In a tagging gun, this lever turns the trigger's short movement into the long stroke of a push rod. It also nudges a feed bar at each end of the stroke.

Datum: centre of the eye on the slider's stud, x toward the lever's pivot.

- Slider stud: 4.6 mm diameter, at (0, 0)
- Pivot: 5.4 mm round hubs, at (51.5, 0)
- Trigger pin: 5 mm steel; at (84.9, 2.6) at rest and (68.3, -1.0) at full squeeze, sliding between and, shortly before full squeeze, up to 0.6 mm past the second
- Feed studs: bear on both edges about 9 mm from the eye; each edge there is a line tangent to a 4 mm radius about the eye, opening 5° from the x axis
- Gap between neighbours: 3.4 mm
- Swing: 48°, greased, up to 1,000 times a day
- Jam load: 215 N at the eye, acting 45 mm from the pivot
- Quantity: 100,000 a year

The gap leaves room for a flat plate 3 mm thick, with 0.2 mm of play each side. A jam bends it with 215 N × 45 mm = 9.7 N m at the pivot, so I choose glass-filled nylon for stiffness and make the plate deep there. It grows from 8 mm at the eye to 17 mm round the pivot. That taper also gives the straight edges that the feed studs need.

The two trigger-pin positions set the slot's direction. It is 5.12 mm wide, a close running fit on the steel pin, and runs 1.25 mm past both positions, so the pin never bottoms and the trigger's own stops end the stroke. The body stays 17 to 18 mm wide along the slot. Eye and pivot holes have 0.15 mm of running play.

The lever is injection-moulded, parted on its middle plane. All its holes lie along the pull, so the mould needs no side core.

CAD program (FreeCAD, mm):

```python
"""Drive lever."""

import math
import FreeCAD as App
import Part
from FreeCAD import Vector

SWING = 20
COUPLING, COUPLING_D = (51, -75.5), 5
PIVOT = (30, -17.5)
STROKE = 42
LEVER_PIN = (65, -45)
LINK_PIN = (84, -47)
SLIDER_AT = (90, 0)
EYE_R = 4
BOSS_R = 8.5
LEVER_KNEE = 14
LEVER_END = 17
LEVER_T = 3
HUB_D = 5.4
SLIDER_STUD = 4.6
RUN = 0.15
PIN_RUN = 0.12


def heading(a, b):
    return math.degrees(math.atan2(b[1] - a[1], b[0] - a[0]))


def turned(p, about, angle):
    c, s = math.cos(math.radians(angle)), math.sin(math.radians(angle))
    x, y = p[0] - about[0], p[1] - about[1]
    return about[0] + x * c - y * s, about[1] + x * s + y * c


def on_lever(p, slider, angle):
    """A place in the gun, as seen from the lever's eye with its arm along x."""
    x, y = turned(p, slider, -angle)
    return x - slider[0], y - slider[1]


ARM = math.dist(LEVER_PIN, SLIDER_AT)
LINK = math.dist(LEVER_PIN, LINK_PIN)
SLIDER_END = (SLIDER_AT[0] - STROKE, 0)
REACH = math.dist(SLIDER_END, LINK_PIN)
ARM_REST = heading(SLIDER_AT, LEVER_PIN)
ARM_END = heading(SLIDER_END, LINK_PIN) - math.degrees(math.acos((ARM**2 + REACH**2 - LINK**2) / (2 * ARM * REACH)))
SLOT = [on_lever(COUPLING, SLIDER_AT, ARM_REST), on_lever(turned(COUPLING, PIVOT, SWING), SLIDER_END, ARM_END)]


def bar(a, b, width, end_width=None):
    """A bar with round ends about a and b."""
    length, r0, r1 = math.dist(a, b), width / 2, (end_width or width) / 2
    flank = 90 + math.degrees(math.asin((r1 - r0) / length))
    p, q = turned((r0, 0), (0, 0), flank), turned((length + r1, 0), (length, 0), flank)
    p0, p1 = Vector(p[0], p[1], 0), Vector(p[0], -p[1], 0)
    q0, q1 = Vector(q[0], q[1], 0), Vector(q[0], -q[1], 0)
    outline = Part.Wire([
        Part.LineSegment(q0, p0).toShape(),
        Part.Arc(p0, Vector(-r0, 0, 0), p1).toShape(),
        Part.LineSegment(p1, q1).toShape(),
        Part.Arc(q1, Vector(length + r1, 0, 0), q0).toShape(),
    ])
    solid = Part.Face(outline).extrude(Vector(0, 0, LEVER_T))
    solid.Placement = App.Placement(
        Vector(a[0], a[1], -LEVER_T / 2), App.Rotation(Vector(0, 0, 1), heading(a, b))
    )
    return solid


def bore(x, diameter):
    return Part.makeCylinder(diameter / 2, LEVER_T, Vector(x, 0, -LEVER_T / 2))


slot_middle = tuple((a + b) / 2 for a, b in zip(*SLOT))
slot_width = COUPLING_D + PIN_RUN
slot_length = math.dist(*SLOT) + 2.5 + slot_width
slot_ends = [
    turned((slot_middle[0] + side * (slot_length - slot_width) / 2, slot_middle[1]), slot_middle, heading(*SLOT))
    for side in (-1, 1)
]

lever = bar((0, 0), (ARM, 0), 2 * EYE_R, 2 * BOSS_R).multiFuse([
    bar((ARM, 0), SLOT[0], 2 * BOSS_R, LEVER_END),
    bar((ARM, 0), SLOT[1], 2 * BOSS_R, LEVER_KNEE),
    bar(SLOT[1], SLOT[0], LEVER_KNEE, LEVER_END),
]).removeSplitter()
lever = lever.cut(bar(*slot_ends, slot_width))
lever = lever.cut(bore(0, SLIDER_STUD + RUN))
lever = lever.cut(bore(ARM, HUB_D + RUN))

result = lever.removeSplitter()
Part.show(result)
```
